This plate closes the bottom of an oil diffusion pump's vacuum vessel and boils its oil. Datum: the pump's axis and the plate's top face; angles run from the outlet.

- Shell: steel, 640 bore, 650 outside. Its lower edge lies 14 below the top face.
- Skirt: steel, 670 outside, 662 bore, underneath.
- Sight tube, through which the oil is also drained: 44.3 bore, lying level in the shell's wall, its axis 22 above the top face.
- Tie rod: steel, 12 across, upright on the axis. It can pull up with 20 kN if air rushes in.
- Aiming pin: 8 across, 279 from the axis at 180°.
- Three flat heaters, 10.5 kW together, are pressed up by M10 studs, each screwed in 12: at radius 246 and 118 at 0°, 120° and 240°, and at radius 214, 30° to either side.

Above: vacuum and oil near 230 °C; below: air at 1 bar. The heaters need a flat seat, and must come off without opening the vacuum. Warm-up: an hour at most. Quantity: 60 a year.

Flatness under vacuum sets the thickness. At 26 mm, simply supported on a 320 radius, the plate bows 0.2 mm under 1 bar. At 12 mm it would bow 2 mm and spoil the heaters' seat. The rod's 20 kN would bow it about 0.3 mm, but only while air rushes in. More thickness costs warm-up time: 68 kg × 0.5 kJ/kg K × 205 K = 7 MJ, already 11 minutes of the heaters' output.

It is S235, which welds to shell and skirt, turned on a vertical lathe and then drilled. The upper 14 mm is 639 across and centres the shell with 0.5 mm all round. The 12 mm rim below is 670 across, so a flat ledge 9 wide is left outside the shell for its weld.

The twelve stud holes are blind, 17 deep, and leave 9 mm of steel under the vacuum. Rod and pin are welded into sockets 8 deep, 0.2 over their diameters.

CAD program (build123d, mm):

```python
"""Boiler plate. Its underside is at z = 0 and its top face, the brief's datum, at z = 26; x points to the outlet.

SKIRT_H, SHELL_Z and FLOOR_Z are heights above the skirt's foot.
"""

from math import cos, radians, sin
from build123d import *

SHELL_R, WALL = 325, 5
BORE_R = SHELL_R - WALL
SKIRT_R = 335
SKIRT_H = 81
SHELL_Z = SKIRT_H + 12
FLOOR_Z = SKIRT_H + 26  # boiler floor, level with the sight tube's bore so that it drains dry
WELD_PLAY = 0.5  # gap between plate and shell, all round
JET_T = 2
BASE_R = 280
ROD_D = 12
ROD_SINK = 8
PIN_D = 8
PIN_SINK = 8
PIN_X = JET_T / 2 - BASE_R
STUDS = ((246, 0), (214, -30), (214, 30), (118, 0))  # radius, angle
STUD_IN = 12
THIRDS = (0, 120, 240)
LOW = (Align.CENTER, Align.CENTER, Align.MIN)
CUT = Mode.SUBTRACT


def polar(r, angle, *z):
    return (r * cos(radians(angle)), r * sin(radians(angle)), *z)


STUD_PLACES = [polar(r, a + turn) for r, a in STUDS for turn in THIRDS]


def rod(d, z0, z1, mode=Mode.ADD):
    with Locations((0, 0, z0)):
        Cylinder(d / 2, z1 - z0, align=LOW, mode=mode)


def rim(p, d, *heights):
    return [e for e in p.edges().filter_by(GeomType.CIRCLE) if abs(e.radius - d / 2) < 0.01 and any(abs(e.arc_center.Z - z) < 0.01 for z in heights)]


top = FLOOR_Z - SKIRT_H
with BuildPart() as p:
    rod(2 * SKIRT_R, 0, SHELL_Z - SKIRT_H)
    chamfer(rim(p, 2 * SKIRT_R, 0, SHELL_Z - SKIRT_H), 1)
    rod(2 * (BORE_R - WELD_PLAY), 0, top)
    rod(ROD_D + 0.2, top - ROD_SINK, top, CUT)
    with Locations(*STUD_PLACES):
        rod(10, 0, STUD_IN + 2.5, CUT)
        rod(8.5, 0, STUD_IN + 5, CUT)
    with Locations((PIN_X, 0)):
        rod(PIN_D + 0.2, top - PIN_SINK, top, CUT)

result = p.part
```
